- Covers the bag compartment of a robot vacuum's dock; lifted by hand to change the bag.
- Datum: dock's middle on the floor; front toward -y.
- Compartment's rim at z = 323: x = ±114, y = -82 to 75, corners 66, wall 2.8. A foam strip 3 wide and 1.5 thick seals on it and wants 1 mm of room.
- Hinge lugs on the rear wall at x = ±32, 10.6 wide, with 2.2 mm holes at y = 78, z = 324.5, for 2 x 26 mm steel pins.
- Must stay open by itself, a little past upright.
- Bag's collar stands up to z = 325 at x = -63.4 to -61, y = ±21; the bag itself ends at z = 316.6.
- Suction inside: 17 kPa, about 500 N on the lid.
- The compartment belongs to a mains appliance: flame retardant.
- 200,000 a year.

Suction decides this lid. A flat 2.4 mm plate, borne all round an opening of 220 x 150 mm, would reach about 32 MPa. ABS yields at about 40, which is too little margin for a load that returns at every emptying, and the plate would bow by several millimetres. Sixteen ribs, 1.6 mm thick and 10 mm deep, run from front to rear and bring the worst one to about 12 MPa. They take about three quarters of the plastic that a plate thick enough for the same stress, 3.9 mm, would add, and they bow far less. They stop 1 mm above the bag, and their spacing leaves a gap for the bag's collar.

It is moulded in V0 ABS, with a 2.2 mm skirt. The skirt ends at z = 324, which leaves the foam its 1 mm. Below that level the ribs keep 4 mm inside the outline, clear of the rim.

Four ears straddle the two lugs with 0.2 mm of play on each side. Their holes are 1.96 mm, so they grip the pins, which turn freely in the lugs.

Each ear has a heel. At 100° the heels meet the compartment's rear wall 3.5 mm below the hinge, and the lid rests there, leaning back.

The model, in build123d:

```python
"""Dock lid."""

import math
from build123d import *

DRAFT = 0.6  # on the walls along the mould's pull, except the ears' short flanks
SIDES = (1, -1)  # left, right
WALL = 2.2
GROOVED_SEAT = 1.96
DOCK_W = 228
DOCK_D = 164
DOCK_H = 330
DOCK_CORNER = 66
DOCK_BACK = 75  # the lid's hinge takes the rest of the depth
DOCK_RIM = 323
DOCK_LEAN = 0.55
HINGE_Y, HINGE_Z, HINGE_X, LID_RANGE = 78, 324.5, 32, 100
HEEL_DROP = 3.5  # the open lid's heels meet the rear wall so far under the hinge
HINGE_EARS = (5.5, 13.5)
HINGE_PIN_L = 26
LID_RIBS = (6, 58, 73, 88)
DOCK_RIB_H = 10


def slope(angle):
    return math.tan(math.radians(angle))


def polar(r, angle, about=(0, 0)):
    return about[0] + r * math.cos(math.radians(angle)), about[1] + r * math.sin(math.radians(angle))


def outline(*corners):
    """A sketch through corners (u, v), or (u, v, radius) where they are rounded."""
    points, runs = [Vector(c[0], c[1]) for c in corners], []
    for k, p in enumerate(points):
        r = corners[k][2] if len(corners[k]) > 2 else 0
        a, b = (points[k - 1] - p).normalized(), (points[(k + 1) % len(points)] - p).normalized()
        half = math.acos(max(-1, min(1, a.dot(b)))) / 2
        runs.append([p + a * (r / math.tan(half)), p + (a + b).normalized() * (r / math.sin(half) - r), p + b * (r / math.tan(half))] if r else [p])
    edges = []
    for run, following in zip(runs, runs[1:] + runs[:1]):
        if len(run) > 1:
            edges.append(Edge.make_three_point_arc(*run))
        if (run[-1] - following[0]).length > 1e-6:
            edges.append(Edge.make_line(run[-1], following[0]))
    face = Face(Wire(edges))
    return face if face.normal_at().Z > 0 else -face


def rect(u0, u1, v0, v1, r=0, grow=0):
    (u0, u1), (v0, v1), r = sorted((u0, u1)), sorted((v0, v1)), max(r + grow, 0) if r else 0
    return outline((u0 - grow, v0 - grow, r), (u1 + grow, v0 - grow, r), (u1 + grow, v1 + grow, r), (u0 - grow, v1 + grow, r))


def disc(r, at=(0, 0)):
    return Face(Wire.make_circle(r, Plane((*at, 0))))


def prism(sketch, z0, z1, draft=DRAFT):
    """A sketch extruded from z0 to z1; it narrows by the draft on its way."""
    solid = Solid.extrude(Pos(0, 0, z0) * sketch.face(), (0, 0, z1 - z0))
    walls = [f for f in solid.faces() if abs(f.normal_at().Z) < 0.5]
    return solid.draft(walls, Plane((0, 0, z0), z_dir=(0, 0, z1 - z0)), draft) if draft else solid


def along_x(sketch, x0, x1, draft=0):
    """A sketch in y and z, extruded from x0 to x1."""
    return Plane.YZ * prism(sketch, x0, x1, draft)


def block(x0, x1, y0, y1, z0, z1, draft=0):
    return prism(rect(x0, x1, y0, y1), z0, z1, draft)


def pair(*solids):
    """Features of the left side, and their mirror images on the right."""
    return [*solids, *(s.mirror(Plane.YZ) for s in solids)]


def dock_outline(inset, z=DOCK_RIM):
    return rect(-DOCK_W / 2, DOCK_W / 2, -DOCK_D / 2, DOCK_BACK, DOCK_CORNER, -inset - (DOCK_RIM - z) * slope(DOCK_LEAN))


GASKET_INSET = (0.6, 3.6)
HEEL = polar(math.hypot(HINGE_Y - DOCK_BACK, HEEL_DROP), 180 + math.degrees(math.atan2(HEEL_DROP, HINGE_Y - DOCK_BACK)) + LID_RANGE, (HINGE_Y, HINGE_Z))

foot, under = DOCK_RIM + 1, DOCK_H - 2.4
with BuildPart() as lid:
    add(prism(dock_outline(0), foot, DOCK_H))
    fillet(lid.edges().group_by(Axis.Z)[-1], 1)
    add(prism(dock_outline(WALL), foot, under), mode=Mode.SUBTRACT)
    from_ears = [HINGE_X + s * x for s in SIDES for x in (HINGE_EARS[0] + 1, HINGE_EARS[1] - 1)]
    ribbed = prism(dock_outline(1), foot, under, 0) + prism(dock_outline(GASKET_INSET[1] + 0.4), foot, under - DOCK_RIB_H)
    add(pair(*[block(x - 0.8, x + 0.8, -90, 90, under, under - DOCK_RIB_H, DRAFT) & ribbed for x in (*LID_RIBS, *from_ears)]))
    ear = outline((DOCK_BACK - 1, foot), (HINGE_Y - 2.6, foot), (HINGE_Y - 1.5, HINGE_Z - 2.6), HEEL, (HINGE_Y + 2.7, under + 0.9, 3), (DOCK_BACK - 1, under + 1.4))
    add(pair(*[along_x(ear, HINGE_X + s * HINGE_EARS[0], HINGE_X + s * HINGE_EARS[1]) for s in SIDES]))
    add(pair(along_x(disc(GROOVED_SEAT / 2, (HINGE_Y, HINGE_Z)), HINGE_X - HINGE_PIN_L, HINGE_X + HINGE_PIN_L)), mode=Mode.SUBTRACT)

result = lid.part
```
